- Shields a servo motor's encoder from water and knocks, and holds its signal socket. Datum: the cover's front plane, z = 0, rear positive, sockets toward +y.
- Motor bracket at z = -1, 80 mm square with notched corners. A 1.5 mm sponge gasket between them works at 1 mm.
- Bracket threads, M2.5: (22, 35.5) and quarter turns. The one at (-35.5, 22) also holds the lid.
- Bracket screw heads, 7 mm wide, up to z = 1.8: (-22, 35.5) and quarter turns.
- Encoder: 58 mm across, up to z = 20.1. Its fixings reach 65 mm along x and, beside the bracket, 70 mm along y.
- Flat lid at z = 21.3 on a 1.5 mm gasket, also worked at 1 mm. Three 2.2 mm tapping screws, at the bracket heads' places except (-22, 35.5).
- Socket: neck 8.5 x 4.7 mm at x = -15, z = 14.9, on a face 44 mm from the axis. Its plug needs four M2 threads, 17 x 8 mm apart.
- 50,000 a year.

The shape joins walls, ears, screw pillars and a socket block, which one moulding in PBT-GF30 V0 gives at this volume. Walls are about 3 mm, from 3.2 mm at the front to 2.6 mm at the rear, with 1° of draft outside.

The cover is open at both ends. The encoder can then be reached from behind, and the mould's halves meet inside.

Three ears, 5.2 mm thick, take short screws. At the fourth corner a full-length pillar takes one long screw, which holds the lid too. Pads 1 mm high round the four screw holes stop the cover on the bracket, so the gasket is always squeezed alike. At the rear, the lid rests on a lip round a recess 1 mm deep, which does the same for its gasket.

Notches clear the bracket's screw heads. The corner at (-22, 35.5) is cut back along its whole length, and the socket's block stands there from z = 6. One slide forms the block, its window and four 2.7 mm holes for brass inserts, since M2 threads cut in plastic would wear.

The knurled inserts are 3 mm across, so in 3 mm holes they would find nothing to bite when melted in: hence 2.7 mm. They also need about 1.3 mm of plastic round them. A block from x = -26 to x = -4.1 that ended level with the cover's rear, with a 3 mm slant at its front, would leave only 0.8 to 0.9 mm at its sides and rear, and 0.4 mm at the mouth beside the slant. The block therefore runs from x = -26.5 to x = -3.5, its rear stands at z = 21.8 from y = 40.3 outward, clear of the lid's edge, and the slant is 1.5 mm. That leaves 1.4 mm round the inserts at the sides and rear, and 1.9 mm beside the slant.

CAD program (FreeCAD, mm):

```python
"""Encoder cover. z = 0 is the face that presses on the gasket."""

import math
import FreeCAD as App
import Part
from FreeCAD import Vector

SIDE = 80
HALF = SIDE / 2
FLUTE_WALL, FLUTE_R, LIP_R = 26, 8, 4  # the four flutes make room for the mounting bolts
LOBE_ALONG, LOBE_OUT = 22, 35.5  # the screw ports in the lobes beside each flute
CORE_DRAFT = 3
MOULD_DRAFT = 0.5
SHUT_OFF_DRAFT = 3  # where a mould's halves close on each other
FLANGE_T = 9.5
FRAME_L = 72.2
FRAME_END = FLANGE_T + FRAME_L
BRACKET_T = 4
BRACKET_END = FRAME_END + BRACKET_T
PILOT_HOLE_D = 1.8
GASKET_ROOM = 1
LID_LIP = 1.1
COVER_Z, COVER_L, COVER_WALL, COVER_DRAFT = BRACKET_END + GASKET_ROOM, 21.3, 3, 1
EAR_T, EAR_EDGE, LEDGE = 5.2, 15, 31.2
NOTCH_L, NOTCH_EDGE = 7.2, 17.5  # room for the heads of the bracket's screws
PILLAR_ALONG, PILLAR_OUT, EAR_PAD_D, EAR_HOLE_D = 17.5, 31, 5.6, 2.9
BLOCK_TOP, BLOCK_W, BLOCK_FROM, BLOCK_SLANT, BLOCK_FRONT_R, BLOCK_REAR_R = 44, 23, 6, 1.5, 3, 1  # leaves 1.4 mm round the inserts
BLOCK_REAR, BLOCK_REAR_FROM = 21.8, 40.3  # from this y outward the block's rear stands higher than the lid's seat, clear of the lid's edge
SIGNAL_X, SIGNAL_Z, INSERT_PITCH_X, INSERT_PITCH_Z = -15, 101.6, 17, 8
INSERT_HOLE_D, INSERT_L = 2.7, 3  # the knurled inserts are 3 across, and bite as they are melted in
SIGNAL_NECK_W = 8.6
SIGNAL_NECK_L = 4.8
SEAM_H, SEAM_SPANS = 0.7, ((2.5, 13.5), (-20, 18), (-20, 13.5), (-20, 13.5))  # a slot under the lid's edge, along each flat


def polar(radius, angle):
    return radius * math.cos(math.radians(angle)), radius * math.sin(math.radians(angle))


def turned(point, angle):
    """A point or a corner (x, y, radius), turned about the axis."""
    c, s = polar(1, angle)
    return (point[0] * c - point[1] * s, point[0] * s + point[1] * c, *point[2:])


def all_round(*sides):
    """Four sides, each given as if it were the top one, joined anticlockwise. One side stands for all four."""
    return [turned(point, 90 * k) for k in range(4) for point in sides[k % len(sides)]]


def other_half(corners):
    """Half a side, mirrored onto its other half."""
    return [(-x, y, radius) for x, y, radius in corners[::-1]]


def slope(angle, length=1):
    return length * math.tan(math.radians(angle))


def inset(corners, by):
    """The corners (x, y, radius) of an anticlockwise outline, moved inward."""
    moved = []
    for before, (x, y, radius), after in zip(corners[-1:] + corners, corners, corners[1:] + corners[:1]):
        a = Vector(x - before[0], y - before[1], 0).normalize()
        b = Vector(after[0] - x, after[1] - y, 0).normalize()
        shift = Vector(-a.y - b.y, a.x + b.x, 0) * (by / (1 + a.dot(b)))
        moved.append((x + shift.x, y + shift.y, radius and max(radius - math.copysign(1, a.cross(b).z) * by, 0.3)))
    return moved


def outline(corners, z):
    """A closed wire at height z through corners (x, y, radius): straight runs and tangent arcs."""
    bends = []
    for before, (x, y, radius), after in zip(corners[-1:] + corners, corners, corners[1:] + corners[:1]):
        corner = Vector(x, y, z)
        if not radius:
            bends.append((corner,))
            continue
        a = (Vector(before[0], before[1], z) - corner).normalize()
        b = (Vector(after[0], after[1], z) - corner).normalize()
        half = a.getAngle(b) / 2
        run, bulge = radius / math.tan(half), radius / math.sin(half) - radius
        bends.append((corner + a * run, corner + (a + b).normalize() * bulge, corner + b * run))
    edges = []
    for bend, following in zip(bends, bends[1:] + bends[:1]):
        if len(bend) == 3:
            edges.append(Part.Arc(*bend).toShape())
        edges.append(Part.LineSegment(bend[-1], following[0]).toShape())
    return Part.Wire(edges)


def box_corners(x0, x1, y0, y1, radius=0):
    return [(x1, y0, radius), (x1, y1, radius), (x0, y1, radius), (x0, y0, radius)]


def drafted(corners, start, end, draft, datum=None):
    """A prism from start to end that narrows by draft on its way; the corners hold at datum, or else at start."""
    lean = slope(draft) * math.copysign(1, end - start)
    hold = start if datum is None else datum
    return Part.makeLoft([outline(inset(corners, (z - hold) * lean), z) for z in (start, end)], True, True)


def pins(places, d, start, end, draft):
    """Round pins from start to end that narrow by draft on their way, one at each place (x, y)."""
    length = abs(end - start)
    return [Part.makeCone(d / 2, d / 2 - slope(draft, length), length, Vector(x, y, start), Vector(0, 0, end - start))
            for x, y in places]


def upright(x, y, z):
    """A place whose z points up, toward the sockets, and whose y points to the front."""
    return App.Placement(Vector(x, y, z), App.Rotation(Vector(1, 0, 0), -90))


def about_axis(shape, angle):
    return shape.rotated(Vector(0, 0, 0), Vector(0, 0, 1), angle)


FRAME_CORNERS = all_round([(FLUTE_WALL, HALF, LIP_R), (-FLUTE_WALL, HALF, LIP_R), (-FLUTE_WALL, FLUTE_WALL, FLUTE_R)])
TIE_PLACES = all_round([(-LOBE_ALONG, LOBE_OUT)])
EAR_PLACES = all_round([(LOBE_ALONG, LOBE_OUT)])
LONG_SCREW = 1  # this ear runs the cover's whole length, and its screw holds the lid too
LID_SCREW_PLACES = [TIE_PLACES[k] for k in (1, 2, 3)]
INSERT_PLACES = [(SIGNAL_X + i * INSERT_PITCH_X / 2, SIGNAL_Z + j * INSERT_PITCH_Z / 2) for i in (-1, 1) for j in (-1, 1)]
FLUTE = [(-FLUTE_WALL, FLUTE_WALL, FLUTE_R)]
PLAIN_EAR, PLAIN_TIE = [(FLUTE_WALL, HALF, LIP_R)], [(-FLUTE_WALL, HALF, LIP_R)]
CUT_EAR = [(FLUTE_WALL + 3, FLUTE_WALL, 4), (FLUTE_WALL, LEDGE, 2), (EAR_EDGE, LEDGE, 3), (EAR_EDGE, HALF, 1.2)]
EAR_ENDS = [PLAIN_EAR if k == LONG_SCREW else CUT_EAR for k in range(4)]
EAR_FLUTES = [FLUTE if (k + 1) % 4 == LONG_SCREW else [] for k in range(4)]
COVER_CORNERS = all_round(*[EAR_ENDS[k] + PLAIN_TIE + EAR_FLUTES[k] for k in range(4)])
NOTCH_CORNERS = [(-NOTCH_EDGE, LEDGE, 3.5), (-NOTCH_EDGE, HALF, 1.5), (3 - NOTCH_EDGE, HALF + 0.6, 0), (3 - NOTCH_EDGE, HALF + 2, 0),
                 (-FLUTE_WALL - 3.5, HALF + 2, 0), (-FLUTE_WALL - 3.5, LEDGE - 3, 0), (-FLUTE_WALL - 0.3, LEDGE, 2)]
BLOCK_CORNERS = [(SIGNAL_X + BLOCK_W / 2, -BLOCK_REAR - 0.2, BLOCK_REAR_R), (SIGNAL_X + BLOCK_W / 2, -BLOCK_FROM, BLOCK_FRONT_R),
                 (SIGNAL_X - BLOCK_W / 2, -BLOCK_FROM, BLOCK_FRONT_R), (SIGNAL_X - BLOCK_W / 2, -BLOCK_REAR - 0.2, BLOCK_REAR_R)]
INNER, INNER_LEDGE = HALF - COVER_WALL, LEDGE - COVER_WALL
ROOM_EAR = [(FLUTE_WALL - COVER_WALL, INNER_LEDGE, 2), (EAR_EDGE - COVER_WALL, INNER_LEDGE, 2), (EAR_EDGE - COVER_WALL, INNER, 1)]
ROOM_PILLAR = [(-PILLAR_ALONG, INNER, 1), (-PILLAR_ALONG, PILLAR_OUT, 3), (COVER_WALL - FLUTE_WALL, PILLAR_OUT, 1), (COVER_WALL - FLUTE_WALL, INNER_LEDGE, 1)]
ROOM_OPEN = [(COVER_WALL - FLUTE_WALL, INNER, 2), (COVER_WALL - FLUTE_WALL, INNER_LEDGE, 1)]
ROOM_CORNERS = all_round(*[(other_half(ROOM_PILLAR) if k == LONG_SCREW else ROOM_EAR) + (ROOM_PILLAR if k else ROOM_OPEN) for k in range(4)])
MOUTH_LONG = [(FLUTE_WALL - COVER_WALL, PILLAR_OUT - 1, 1), (PILLAR_ALONG - 1, PILLAR_OUT - 1, 3), (PILLAR_ALONG - 1, INNER, 1)]
MOUTH_NOTCH = [(COVER_WALL - NOTCH_EDGE, INNER, 1), (COVER_WALL - NOTCH_EDGE, INNER_LEDGE - 0.5, 4), (COVER_WALL - FLUTE_WALL, INNER_LEDGE - 0.5, 1)]
MOUTH_CORNERS = inset(all_round(*[(MOUTH_LONG if k == LONG_SCREW else ROOM_EAR) + MOUTH_NOTCH for k in range(4)]), 0.2)
ROOM_FROM = NOTCH_L + COVER_WALL
SCREW_ISLAND = 1.2
ISLAND = [(SCREW_ISLAND - LOBE_ALONG, HALF, 0.5), (SCREW_ISLAND - LOBE_ALONG, LOBE_OUT - SCREW_ISLAND, 1), (-FLUTE_WALL, LOBE_OUT - SCREW_ISLAND, 0.5)]
RIM_CORNERS = all_round(*[(other_half(ISLAND) if k == LONG_SCREW else CUT_EAR) + (ISLAND if k else PLAIN_TIE) + [(x, y, r - 1.5) for x, y, r in EAR_FLUTES[k]] for k in range(4)])


def cover_notches():
    """Three corners are notched from the front. The fourth is cut back from end to end, and the socket's block stands in it."""
    return [drafted(NOTCH_CORNERS, 0, COVER_L, 0)] + [about_axis(drafted(NOTCH_CORNERS, 0, NOTCH_L, SHUT_OFF_DRAFT), 90 * k) for k in (1, 2, 3)]


def cover_mouth():
    return drafted(MOUTH_CORNERS, 0, ROOM_FROM, MOULD_DRAFT)


def cover_room():
    return drafted(ROOM_CORNERS, COVER_L, ROOM_FROM, MOULD_DRAFT)


block = drafted(BLOCK_CORNERS, LEDGE - 1, BLOCK_TOP, MOULD_DRAFT).transformed(upright(0, 0, 0).toMatrix())
block = block.cut(Part.makeBox(SIDE, SIDE, SIDE, Vector(-HALF, 0, BLOCK_REAR)))
# room for the lid
block = block.cut(drafted(box_corners(-HALF, 0, LEDGE - 2, BLOCK_REAR_FROM), COVER_L + 1, COVER_L, CORE_DRAFT, COVER_L))
slant = Part.makePolygon([
    Vector(-HALF, BLOCK_TOP - BLOCK_SLANT, BLOCK_FROM),
    Vector(-HALF, BLOCK_TOP + 1, BLOCK_FROM),
    Vector(-HALF, BLOCK_TOP + 1, BLOCK_FROM + BLOCK_SLANT + 1),
    Vector(-HALF, BLOCK_TOP - BLOCK_SLANT, BLOCK_FROM),
])
block = block.cut(Part.Face(slant).extrude(Vector(SIDE, 0, 0)))

cover = drafted(COVER_CORNERS, 0, COVER_L, COVER_DRAFT)
cover = cover.fuse(drafted(inset(FRAME_CORNERS, 0.05), 0, EAR_T, COVER_DRAFT)).removeSplitter()  # the ears
cover = cover.cut(cover_notches())
cover = cover.fuse(block).removeSplitter()
cover = cover.cut(cover_mouth())
cover = cover.cut(cover_room())
cover = cover.cut(drafted(inset(RIM_CORNERS, LID_LIP), COVER_L, COVER_L - GASKET_ROOM, CORE_DRAFT))
for k, span in enumerate(SEAM_SPANS):
    seam = drafted(box_corners(*span, HALF - 2 * LID_LIP, HALF + 1), COVER_L, COVER_L - SEAM_H, CORE_DRAFT)
    cover = cover.cut(about_axis(seam, 90 * k))
# hard stops beside the front gasket
cover = cover.fuse(pins(EAR_PLACES, EAR_PAD_D, 0, -GASKET_ROOM, 5)).removeSplitter()
cover = cover.cut(pins(EAR_PLACES, EAR_HOLE_D + 0.1, -GASKET_ROOM, EAR_T, MOULD_DRAFT))
cover = cover.cut(pins([EAR_PLACES[LONG_SCREW]], EAR_HOLE_D + 0.2, COVER_L, EAR_T, MOULD_DRAFT))
cover = cover.cut(pins(LID_SCREW_PLACES, PILOT_HOLE_D + 0.05, COVER_L, ROOM_FROM, MOULD_DRAFT))
# the encoder socket's window and the holes of its four inserts
window = drafted(box_corners(-SIGNAL_NECK_W / 2, SIGNAL_NECK_W / 2, -SIGNAL_NECK_L / 2, SIGNAL_NECK_L / 2, 0.6), BLOCK_TOP, INNER - 1, MOULD_DRAFT, INNER - 1)
cover = cover.cut(window.transformed(upright(SIGNAL_X, 0, SIGNAL_Z - COVER_Z).toMatrix()))
for x, z in INSERT_PLACES:
    cover = cover.cut(Part.makeCylinder(INSERT_HOLE_D / 2, INSERT_L + 1, Vector(x, BLOCK_TOP, z - COVER_Z), Vector(0, -1, 0)))

result = cover
Part.show(result)
```
